- The fixed nut in which a thermostat's dial spindle turns and so moves lengthwise. Heights are from the front face of the bracket that holds it, positive toward the knob.
- Bracket: 1 mm sheet, raised round the hole so that it lies between -0.5 and +0.5. The hole is an octagon, 10.6 across flats, with R1 corners. The joint is permanent and must not turn.
- Spindle: 5/16-18 UNC, class 2A, threaded from -6.7 to +5 at OFF; it moves 1.18 forward.
- Wave spring behind, for a 10 mm shaft and a 14 mm bore. It bears on this part and on a washer at -6.7, is 5.4 long at OFF, and pushes with up to 80 N.
- That washer comes forward to -5.5.
- The knob can be pushed with 100 N.
- Quantity: 100,000 a year.

Staking into an octagon needs metal that flows without cracking, so this is ductile C260 brass. It is turned, tapped and parted off in one chucking.

It goes in from behind. A 13.5 mm flange, 0.8 mm thick, stops against the sheet and gives the wave spring its seat at -1.3. The spigot's end is staked into a bead 11.5 mm across and 0.8 mm thick, and the brass fills the octagon's corners. For both, the unstaked spigot stands 2.0 mm out of the sheet, which is 31.4 mm³ of brass round the front barrel: the bead takes 25.2 mm³ and the corners 6.3 mm³. A spigot sized for the bead's plain ring alone would stand 1.68 mm out and hold 26.4 mm³, which leaves the corners 5.1 mm³ short.

Behind the flange a 10 mm barrel centres the spring. It ends at -4.5, which leaves 1 mm to the washer at its foremost. In front, a 9.5 mm barrel rises to +5. The thread is therefore 9.5 mm long, or 6.7 turns, and stays engaged over the travel.

The thinnest wall, 0.78 mm in the front barrel, would see 180 N / 21.4 mm² = 8 MPa even if it carried push and spring together.

CAD program (CadQuery, mm):

```python
"""Collar. Goes in from behind; the spigot's end is staked down into a bead."""

import math

import cadquery as cq

bracket_t = 1
ring_h = 0.5
collar_d, collar_h, collar_edge, bead_d, bead_t = 9.5, 5, 0.2, 11.5, 0.8
spigot_d, flange_d, flange_t, guide_d, collar_end = 10.5, 13.5, 0.8, 10, -4.5
thread_d = 7.94
flange_z = ring_h - bracket_t - flange_t
spigot_l = 2  # out of the sheet before staking: enough brass for the bead and the octagon's corners


def turned(*profile):
    """A solid of revolution through (diameter, z) points."""
    return (
        cq.Workplane("XZ")
        .polyline([(d / 2, z) for d, z in profile])
        .close()
        .revolve(360, (0, 0), (0, 1))
    )


def collar_seat():
    """The bracket's hole: the staked brass fills its corners, and can't turn."""
    return (
        cq.Workplane("XY", origin=(0, 0, ring_h))
        .polygon(8, (spigot_d + 0.1) / math.cos(math.pi / 8))
        .extrude(-bracket_t)
        .edges("|Z")
        .fillet(1)
    )


staked = True

d = bead_d if staked else spigot_d
body = turned((0, collar_end), (guide_d, collar_end), (guide_d, flange_z), (flange_d, flange_z), (flange_d, flange_z + flange_t),
              (spigot_d, flange_z + flange_t), (spigot_d, ring_h), (0, ring_h))
spigot = cq.Workplane("XY", origin=(0, 0, ring_h)).circle(d / 2).extrude(bead_t if staked else spigot_l)
if staked:
    spigot = spigot.faces(">Z").edges().fillet(bead_t / 2).union(collar_seat())
collar = (
    cq.Workplane("XY")
    .circle(collar_d / 2)
    .extrude(collar_h)
    .faces(">Z")
    .edges()
    .chamfer(collar_edge)
)

result = (
    body.union(spigot)
    .union(collar)
    .cut(cq.Workplane("XY", origin=(0, 0, collar_end - 1)).circle(thread_d / 2).extrude(collar_h - collar_end + 2))
)
```
